- Job: close the underside of a robot's hollow cast base, so that the cable loop inside cannot sag onto the ground or catch there.
- Datum: the ground plane and the base's vertical axis.
- The base's round mouth is 576 mm across. Four cast bosses inside it end 14 mm above the ground. Each has an M6 thread, 12 mm deep, on a 540 mm circle at 45° to the base's sides.
- Nothing may reach below the ground plane, screw heads included.
- Load: a few kilograms of cables and hoses, which slide over the upper face as the robot turns.
- Environment: indoor hall, grain dust, damp concrete below.
- Needed: 300 a year.

This part only has to cover a hole and carry a few kilograms, so it is a flat disc, laser-cut from 3 mm S235 and zinc-plated against the damp. No bend or rib is needed.

The disc is 566 mm across. That leaves 5 mm all round inside the 576 mm mouth, so it drops in past the rough casting without fitting. Its edge still reaches 13 mm beyond the screw circle.

Four 6.6 mm holes take M6 screws from below. Sheet and screw head together use 3 + 6 = 9 of the 14 mm under the bosses, so the heads stay 5 mm clear of the ground. The upper face has nothing standing up on it that could snag the moving cables.

The model, in CadQuery:

```python
"""Base floor, drawn upside down about the base's vertical axis: z = 0 is the upper face, which meets the bosses 14 mm above the ground, and z points down."""

import cadquery as cq

CLEAR = {3: 3.4, 4: 4.5, 5: 5.5, 6: 6.6, 8: 9, 10: 11, 12: 13.5, 16: 17.5, 20: 22}

FLOOR_D = 566
FLOOR_SCREWS_D = 540
COVER_THICK = 3

result = (
    cq.Workplane("XY")
    .circle(FLOOR_D / 2)
    .polarArray(FLOOR_SCREWS_D / 2, 45, 360, 4)
    .circle(CLEAR[6] / 2)
    .extrude(COVER_THICK)
)
```
